One shaft joins the motor, the brake, the encoder and the first gear of a robot's wheel drive. It turns at up to 2,500 rpm with 4 N m, and 11 N m for 3 s.

Along the shaft, from the free end of its gear teeth (mm):

- 0 to 9: three planets of 54 teeth, module 1, 20°, at 36 mm centre distance.
- 19.5 to 24.5: a seal for a 20 mm shaft.
- 26 to 33: a bearing of 20 mm bore.
- 42 to 67: the motor's rotor, 30 mm bore, bonded.
- 76 to 85: a bearing of 15 mm bore.
- 88 to 106: the brake disc's hub, 14 mm bore, with a 5 mm key.
- 114: the shoulder of the encoder's magnet holder, on a 6 mm spigot 6.5 mm long.

The first bearing and the seal go on from the gear end; the rest goes on from the other. 800 a year.

The centre distance leaves 18 teeth for the sun, small enough to cut into the shaft itself. At the peak each planet takes 11 / 0.009 / 3 = 407 N, about 146 MPa at the tooth root. Teeth and seal track need a hard skin, so the shaft is 16MnCr5: turned, hobbed, case-hardened, and ground on its seats.

The bearing and seal of 20 mm must pass over the teeth. I shorten the teeth slightly, to 19.9 mm across the tips instead of 20. The seal's lip is narrower still until it is stretched, so a thin fitting sleeve must cover the teeth while it passes, or their edges cut it.

From there the shaft steps up to a 34 mm collar, which stops the rotor, and then down again to 29.96, 15.01 and 13.98 mm. The rotor and both bearings thus go on from their own ends, each to a shoulder. Both bearing seats are 0.012 mm tight, because the inner rings turn.

The seal's track, from 18 to 25 mm along the shaft, is ground to 19.95 mm. If it were as thick as the first bearing's seat, 20.012 mm, the bearing would be pressed across it and could score it, so that the seal would leak. At 19.95 mm even the bearing's smallest bore, 19.99 mm, passes with 0.04 mm to spare, and the track is still within h11 for the seal. A lead 0.5 mm long then takes the bearing up to its seat.

A 16 mm keyseat, 3 mm deep, drives the brake disc. The end has a 6 mm socket, 7 mm deep, which centres the magnet holder.

The part in FreeCAD (millimetres):

```python
"""Sun shaft. The free end of its teeth lies at z = -40, and the shaft runs from there toward -z."""

import math
import FreeCAD as App
import Part
from FreeCAD import Vector

SUN_TEETH = 18
MODULE = 1
FIRST_MESH = (-49, -40)
CASE_IN = -63
MOTOR_WALL = -73
MOTOR_END = -118
SHIELD_END = -128
ROTOR_BORE = 30
STACK = (-107, -82)
SHAFT_END = -154
HOLDER_SPIGOT = (6, 7)
B6002 = (15, 32, 9)
B6804 = (20, 32, 7)
TIGHT = 0.012
KEYED_D, KEY_W, KEY_DEPTH = 14, 5, 3  # DIN 6885


def polar(r, angle):
    return Vector(r * math.cos(math.radians(angle)), r * math.sin(math.radians(angle)), 0)


def section(points):
    """Half section for a revolve about z, from corners (radius, height) or (radius, height, chamfer)."""
    corners = []
    for before, corner, after in zip(points[-1:] + points[:-1], points, points[1:] + points[:1]):
        here = Vector(corner[0], 0, corner[1])
        if len(corner) > 2:
            corners += [here + (Vector(p[0], 0, p[1]) - here).normalize() * corner[2] for p in (before, after)]
        else:
            corners.append(here)
    return Part.Face(Part.makePolygon(corners + corners[:1]))


def teeth(module, count, backlash, addendum=1, dedendum=1.25):
    """Outline of a 20 degree involute gear, with a tooth on +x."""
    pitch_r, pressure = module * count / 2, math.radians(20)
    base, tip, root = pitch_r * math.cos(pressure), pitch_r + addendum * module, pitch_r - dedendum * module

    def half_angle(r):
        roll = math.acos(min(base / r, 1))
        return math.degrees((math.pi * module / 2 - backlash) / (2 * pitch_r) + math.tan(pressure) - pressure - math.tan(roll) + roll)

    foot = max(base, root)
    edges = []
    for k in range(count):
        middle = k * 360 / count
        if foot > root:
            edges.append(Part.LineSegment(*[polar(r, middle - half_angle(foot)) for r in (root, foot)]).toShape())
        edges.append(Part.Arc(*[polar(r, middle - half_angle(r)) for r in (foot, (foot + tip) / 2, tip)]).toShape())
        edges.append(Part.Arc(*[polar(tip, middle + side * half_angle(tip)) for side in (-1, 0, 1)]).toShape())
        edges.append(Part.Arc(*[polar(r, middle + half_angle(r)) for r in (tip, (foot + tip) / 2, foot)]).toShape())
        if foot > root:
            edges.append(Part.LineSegment(*[polar(r, middle + half_angle(foot)) for r in (foot, root)]).toShape())
        edges.append(Part.Arc(*[polar(root, middle + a) for a in (half_angle(foot), 180 / count, 360 / count - half_angle(foot))]).toShape())
    return Part.Face(Part.Wire(edges))


def keyseat(length, middle):
    """Outline of a form A key on the +y side of a keyed shaft, at the floor of its seat."""
    x, y = KEY_W / 2, KEYED_D / 2 - KEY_DEPTH
    low, high = middle - length / 2, middle + length / 2
    a, b = Vector(-x, y, low + x), Vector(x, y, low + x)
    c, d = Vector(x, y, high - x), Vector(-x, y, high - x)
    return Part.Face(Part.Wire([
        Part.Arc(a, Vector(0, y, low), b).toShape(),
        Part.LineSegment(b, c).toShape(),
        Part.Arc(c, Vector(0, y, high), d).toShape(),
        Part.LineSegment(d, a).toShape(),
    ]))


BRAKE_KEY = SHIELD_END - 9

front, rear, seat = (B6804[0] + TIGHT) / 2, (B6002[0] + TIGHT) / 2, ROTOR_BORE / 2 - 0.02
track = B6804[0] / 2 - 0.025  # of the seal; the first bearing passes over it without touching
shoulder, (socket, deep) = MOTOR_END + 2, HOLDER_SPIGOT
shaft = section([(0, FIRST_MESH[1]), (7.5, FIRST_MESH[1]), (7.5, CASE_IN + 5), (track, CASE_IN + 5, 1), (track, CASE_IN - 2), (front, CASE_IN - 2.5), (front, MOTOR_WALL), (11.5, MOTOR_WALL), (11.5, STACK[1] + 4), (17, STACK[1] + 4, 0.5),
                 (17, STACK[1]), (seat, STACK[1]), (seat, STACK[0], 0.6), (9.5, STACK[0]), (9.5, shoulder), (rear, shoulder), (rear, shoulder - B6002[2] - 1, 0.3),
                 (KEYED_D / 2 - 0.01, shoulder - B6002[2] - 1), (KEYED_D / 2 - 0.01, SHAFT_END, 0.6), (socket / 2, SHAFT_END), (socket / 2, SHAFT_END + deep), (0, SHAFT_END + deep)])
shaft = shaft.revolve(Vector(0, 0, 0), Vector(0, 0, 1), 360)
gear = teeth(MODULE, SUN_TEETH, 0.06, 0.95).translated(Vector(0, 0, FIRST_MESH[0]))
shaft = shaft.fuse(gear.extrude(Vector(0, 0, FIRST_MESH[1] - FIRST_MESH[0]))).removeSplitter()
shaft = shaft.cut(keyseat(16, BRAKE_KEY).extrude(Vector(0, KEY_W, 0)))

result = shaft
Part.show(result)
```
